The control electronics of a small vehicle are mounted on the bench and dropped in as one unit. Positions (x, y) are in mm from the vehicle's centre.

- M5 standoffs, tops 6.1 mm above the floor: (−146, 122), (−146, 188), (−8, 276), (76, 122), (76, 276).
- Motor driver, M4: x −146 and −22, y 212 and 268. It needs its heat spread.
- Converter, M4: (−79, 156), (−9, 156). Brake chopper, M4: (8, 158), (72, 158).
- Circuit board on pressed-in M3 standoffs of 4.2 mm body: x −5 and 77, y 208 and 264.
- Free floor: x −157 to 88, y 108 to 290.
- Equipment 0.7 kg, shocks of 3 g.
- All screws driven from above.
- 200 a year.

Heat and bench assembly decide this part, since 0.7 kg at 3 g is only 21 N. A flat plate of 3.04 mm 5052 conducts the driver's heat sideways and is thick enough to hold pressed-in nuts. It is laser cut and deburred, with no bends and no coating under the driver.

The plate measures 238 × 170 mm, centred at (−35, 199) with 5 mm corners. That leaves at least 3 mm to its neighbours all round.

Eight 5.4 mm holes take M4 clinch nuts from below, so every unit is screwed on from above. The nuts stand 2 mm out underneath and stay 4.1 mm off the floor. Four 4.2 mm holes take the board's standoffs. Five 5.5 mm holes give the M5 screws 0.5 mm of play in diameter, enough to find all five standoffs. Their irregular places sit between the units, where a key can reach them.

CAD program (FreeCAD, mm):

```python
"""Control tray."""

import FreeCAD as App
import Part
from FreeCAD import Vector

ALU_SHEET = 3.04
CLEAR = {3: 3.4, 3.5: 3.9, 4: 4.5, 5: 5.5, 6: 6.6, 8: 9}  # clearance holes, ISO 273 medium
TRAY_SIZE = (238, 170)
TRAY_CENTRE = (-35, 199)
TRAY_R = 5
TRAY_SCREWS = [(-146, 122), (-146, 188), (-8, 276), (76, 122), (76, 276)]
DRIVER_AT = (-84, 240)
DRIVER_SCREWS = [(sx * 62, sy * 28) for sx in (-1, 1) for sy in (-1, 1)]
CONVERTER_AT = (-44, 156)
CONVERTER_SCREWS = [(-35, 0), (35, 0)]
CHOPPER_AT = (40, 158)
CHOPPER_SCREWS = [(-32, 0), (32, 0)]
BOARD_AT = (36, 236)
BOARD_SCREWS = [(sx * 41, sy * 28) for sx in (-1, 1) for sy in (-1, 1)]
CLINCH = {3: (6.3, 1.5, 4.2), 4: (7.9, 2, 5.4), 5: (8.7, 2, 6.4)}  # body, height, shank
STANDOFF_D = {3: 4.2, 5: 7.1}


def about(middle, points):
    return [(middle[0] + x, middle[1] + y) for x, y in points]


CONTROL_SCREWS = [*about(DRIVER_AT, DRIVER_SCREWS), *about(CONVERTER_AT, CONVERTER_SCREWS), *about(CHOPPER_AT, CHOPPER_SCREWS)]
end = 1
screws = CONTROL_SCREWS
posts = about(BOARD_AT, BOARD_SCREWS)

corner = Vector(end * TRAY_CENTRE[0] - TRAY_SIZE[0] / 2, end * TRAY_CENTRE[1] - TRAY_SIZE[1] / 2, 0)
plate = Part.makeBox(TRAY_SIZE[0], TRAY_SIZE[1], ALU_SHEET, corner)
plate = plate.makeFillet(TRAY_R, [e for e in plate.Edges if e.BoundBox.ZLength > ALU_SHEET / 2])

holes = []
for points, d in (([(end * x, end * y) for x, y in TRAY_SCREWS], CLEAR[5]), (screws, CLINCH[4][2]), (posts, STANDOFF_D[3])):
    for x, y in points:
        holes.append(Part.makeCylinder(d / 2, ALU_SHEET, Vector(x, y, 0)))

result = plate.cut(holes)
Part.show(result)
```
